A small panel for the front of a spraying drone's canopy. It hides the mark that the canopy's moulding leaves at the lower edge, and spreads the pull of two screws over the thin canopy wall.

- The canopy's front is flat over 87 mm of height. The flat is 95 mm wide at the bottom, narrows to 90 at the top, and leans back by 2°. Datum: the middle of its lower edge.
- Two M3 screws pass through panel and canopy into threads behind, 20 mm either side of the middle and 12 mm up.
- The canopy is ASA. The panel must weather and expand as it does.
- No load but the screws, wind and a wash-down hose.
- 500 a year; no money for tooling.

With no tooling money and a flat seat, this is a plate cut on a CNC router from 2 mm ASA sheet. A laser would melt the edges, and draw hydrogen cyanide from the acrylonitrile in the plastic. The same plastic as the canopy ages and expands with it, so the screws don't work loose or pull the panel into a bow.

It is 88 mm wide and 85 mm high. That covers the lower edge's middle, where the mark is, and stays inside the flat by 3.5 mm a side at the bottom, over 1 mm a side where the upper corners begin, and 2 mm at the top, so no edge stands off over a curve.

The two holes are 3.6 mm, which gives the M3 screws 0.3 mm of play all round for the canopy's tolerance. The upper corners are rounded to 12 mm, so that no sharp corner catches a cloth or a hand. The lower ones have only 2 mm, to keep the canopy's edge covered. There is no forming and no second operation.

CAD program (OpenSCAD, mm):

```openscad
// Nose panel.

$fn = 96;

panel_w = 88;
panel_t = 2;
panel_h = 85;
lug_z = 12;        // the two screws: height
lug_x = 20;        // distance from the middle
cover_hole = 3.6;  // hole
foot_r = 2;        // corner radii
top_r = 12;

eps = 0.01;

module outline() {
    hull()
        for (side = [-1, 1]) {
            translate([side * (panel_w / 2 - foot_r), foot_r])
                circle(foot_r);
            translate([side * (panel_w / 2 - top_r), panel_h - top_r])
                circle(top_r);
        }
}

difference() {
    linear_extrude(panel_t)
        outline();
    for (x = [-lug_x, lug_x])
        translate([x, lug_z, -eps])
            cylinder(d = cover_hole, h = panel_t + 2 * eps);
}
```
